Needed: 200 shafts a year for the main pivot of a wheelchair power assist. The drive arm swings about it through 30° when the chair's front is raised.

Measure y along the shaft from its middle, in mm.

- Two bracket lugs with 20 bores hold the ends. Each is 7 thick, with its outer face at y ±70.
- The arm runs on two plain bushes of 20.02 bore, from y 49 to 60.5 on each side.
- A crank with a 20 bore sits between them. Its M4 set screw, at y -35, must keep the shaft from wandering endwise.
- The crank is pulled at y -12.5 with 5.5 kN in a bump and 10 kN off a kerb. The bushes carry the reaction.

The shaft is pushed in from one side once the finished arm stands between the lugs, and its ends stay visible. Rain reaches it. The whole unit is carried by hand, so grams count.

The bushes stand about 109.5 apart, and the pull acts 42 from one and 67 from the other. Off a kerb the bending moment is 10 × 42.25 × 67.25/109.5 = 259 N m.

A tube 19.96 outside and 12 inside has a section modulus of 679 mm³, so the stress is 382 MPa. Aluminium 7075-T6 yields near 500 and carries it, even before the crank's hub helps. The bore takes out 36% of the metal but only 13% of the stiffness. A steel shaft of the same size would weigh almost three times as much.

It is turned from bar, 140 long, so its ends lie flush with the lugs. The plain outside passes every bore from one side, and 0.5 edges lead it in. A groove 4.5 wide and 19 across at y -35 takes the set screw and stops endwise travel. Even the full 259 N m would put 458 MPa there, still under the yield. Hard anodising gives the bushes a hard surface to run on and keeps rain off the metal.

The part in CadQuery (millimetres):

```python
"""Pivot shaft. It stands along z here: z is the brief's y, from the shaft's middle."""

import cadquery as cq

SET_SCREW_Y = -35
BRACKET_HALF = 70
SHAFT_D, SHAFT_BORE = 20, 12

SHAFT_GROOVE_D, SHAFT_GROOVE = 19, (SET_SCREW_Y - 2.25, SET_SCREW_Y + 2.25)

shaft = (
    cq.Workplane("XY", origin=(0, 0, -BRACKET_HALF))
    .circle((SHAFT_D - 0.04) / 2)
    .circle(SHAFT_BORE / 2)
    .extrude(2 * BRACKET_HALF)
    .faces("<Z or >Z")
    .edges()
    .chamfer(0.5)
)

# for the set screw
groove = (
    cq.Workplane("XY", origin=(0, 0, SHAFT_GROOVE[0]))
    .circle(SHAFT_D)
    .circle(SHAFT_GROOVE_D / 2)
    .extrude(SHAFT_GROOVE[1] - SHAFT_GROOVE[0])
)

result = shaft.cut(groove)
```
